A survey aircraft of 15.7 kg stands on two legs and on the lower end of its tail fin. The fin needs a foot that wears in its place and can be changed in the field.

Datum: centre of the pocket in the fin's end face, z up.
- Fin's end: 56 long, from 22 ahead to 34 behind; about 9 thick.
- Pocket: oval, 22.3 x 5.1, 20 deep.
- A 2.2 mm tapping screw enters from the port side at z 8.
- Ground: 6 below the end face.
- Load: 12 N at rest; the full weight, 154 N, if it lands tail first. It also scrapes sideways on tracks and tarmac.
- 200 a year, plus spares.

The shoe is a block under the fin's whole end, 57 long, 9 wide and 6 high, which brings it exactly to the ground. Against the end face it bears on roughly 280 mm², so 154 N gives 0.55 MPa, and the fin's thin edges are covered.

An oval tenon, 22 x 4.8 and 14 high, fits the pocket with 0.15 all round. It takes the sideways scraping and keeps the shoe from turning, so the single screw only has to stop it from dropping out. The screw bites in a 1.7 hole across the tenon; a worn shoe comes off once that screw is out, as there is no glue.

The upright edges are rounded by 4 and the lower ones by 2.5, so that it slides over stones rather than catching. PA12 is tough and wears slowly. At these numbers it is sintered, and needs no paint that would only scrape off.

CAD program (build123d, mm):

```python
"""Fin shoe."""

from build123d import *

SHOE_TENON, SHOE_SCREW_Z, SHOE_SEAT = (11, 2.4, 14), 8, 4.2
FIN_TOP = 205
FIN_ROWS = [(0, 1042, 1252, 8), (199, 1212, 1268, 16)]  # below its top: leading edge, trailing edge, thickness in per cent of the chord
TO_PORT = Rot(0, 90, 0)
HIGH = (Align.CENTER, Align.CENTER, Align.MAX)


def rod(place, d, start, end):
    return place * Solid.make_cylinder(d / 2, end - start, Plane.XY.offset(start))


def cut(*solids):
    for solid in solids:
        add(solid, mode=Mode.SUBTRACT)


SHOE_SCREW = Pos(SHOE_SEAT, 0, SHOE_SCREW_Z) * TO_PORT
FIN_SHOE = Pos(0, FIN_ROWS[1][1] + 22, FIN_TOP - FIN_ROWS[1][0])
front = -23
rear = 34
height = FIN_SHOE.position.Z

with BuildPart() as piece:
    with Locations((0, (front + rear) / 2, 0)):
        Box(9, rear - front, height, align=HIGH)
    fillet(piece.edges().filter_by(Axis.Z), 4)
    fillet(piece.edges().group_by(Axis.Z)[0], 2.5)
    with BuildSketch():
        Ellipse(SHOE_TENON[1], SHOE_TENON[0])
    extrude(amount=SHOE_TENON[2])
    cut(rod(SHOE_SCREW, 1.7, -10, 0))

result = piece.part
```
